The wheel wanted here is driven directly by a servo's motor, 6:1, and passes up to 96 mN·m to the small pinion it sits on. The motor pinion has 9 teeth, module 0.3, shift +0.6, and turns at 17,000 rpm, 9.4 mm away. From z = 0 at the carrying pinion's lower end, that pinion offers a keyed stub 0.9 mm long: 12 teeth of module 0.3, shift +0.75, cut down to 4.1 mm across, ending in a step. The stub's core is too thin to be squeezed. The wheel must slide sideways through a slot 16.7 mm wide, stay above the thrust bush at z = 0 and pass under another gear at z = 1.15. It runs in grease, and 3,000 are needed yearly.

Six times nine teeth gives 54. At module 0.3 with a shift of -0.76 they fit the 9.4 mm centres, and the 16.35 mm tip circle passes the slot with 0.175 mm on each side.

Tooth force is only 96 mN·m / 7.61 mm = 13 N, so a face of 0.8 mm is enough. Seated against the step, the wheel runs from 0.1 to 0.9: clear of the bush below and 0.25 mm under the gear above.

The blank is turned from 16MnCr5, broached, hobbed, case-hardened and ground flat. The hole copies the stub's 12 teeth, so the keys carry the torque. It is 0.03 mm larger than their tips to take retaining compound, because a press fit would squeeze the thin core. Each flank has 0.01 mm play, and the wheel's keys stop 0.12 mm above the stub's root, clear of the radius a hob leaves there.

The part in CadQuery (millimetres):

```python
"""First wheel. Its underside lies on z = 0 here, which is 0.1 above the carrying pinion's lower end."""

import math
import cadquery as cq

FIRST_WHEEL = (0.3, 54, -0.76, 16.35, 0.015)
FIRST_PINION = (0.3, 12, 0.75, 4.55, 0.015)
PRESSURE_ANGLE = 20
FIRST_STUB_D = 4.1
STUB_PRESS, STUB_BOND, KEY_PLAY, KEY_RELIEF = 0.012, 0.03, 0.01, 0.4  # play on each flank of a wheel's keys, which end this part of the module above the stub's rounded root
FIRST_WHEEL_B = 0.8


def polar(r, angle):
    return r * math.cos(angle), r * math.sin(angle)


def root_d(gear):
    module, teeth, shift, *_ = gear
    return module * (teeth - 2.5 + 2 * shift)


def gear_outline(gear, tip_d=None, root_play=0, flank_play=0):
    """Involute teeth, the first on +X; tip_d shortens them, and the plays widen them to a hole that takes them."""
    module, teeth, shift, full_d, thinning = gear
    alpha, pitch = math.radians(PRESSURE_ANGLE), 2 * math.pi / teeth
    base, root, tip = module * teeth / 2 * math.cos(alpha), root_d(gear) / 2 + root_play, (tip_d or full_d) / 2
    start = max(base, root)

    def half(r):
        roll = math.acos(min(base / r, 1))
        return (math.pi / 2 + 2 * shift * math.tan(alpha) - thinning / module) / teeth + flank_play / base + math.tan(alpha) - alpha - math.tan(roll) + roll

    flank = [start + (tip - start) * (k / 5) ** 1.5 for k in range(6)]
    outline = cq.Workplane("XY").moveTo(*polar(root, -half(start)))
    for at in (k * pitch for k in range(teeth)):
        if start > root:
            outline = outline.lineTo(*polar(start, at - half(start)))
        outline = (
            outline.spline([polar(r, at - half(r)) for r in flank[1:]], includeCurrent=True)
            .threePointArc(polar(tip, at), polar(tip, at + half(tip)))
            .spline([polar(r, at + half(r)) for r in flank[-2::-1]], includeCurrent=True)
        )
        if start > root:
            outline = outline.lineTo(*polar(root, at + half(start)))
        outline = outline.threePointArc(polar(root, at + pitch / 2), polar(root, at + pitch - half(start)))
    return outline.close()


def keyed_hole(pinion, stub_d):
    """The broached hole of a wheel, tight on the tips of its pinion's shortened teeth; the thin first pinion is bonded, as a press would close its bore."""
    fit = STUB_BOND if pinion == FIRST_PINION else -STUB_PRESS
    return gear_outline(pinion, stub_d + fit, KEY_RELIEF * pinion[0], KEY_PLAY)


gear = FIRST_WHEEL
face = FIRST_WHEEL_B
mate = FIRST_PINION
stub_d = FIRST_STUB_D

result = gear_outline(gear).extrude(face).cut(keyed_hole(mate, stub_d).extrude(face))
```
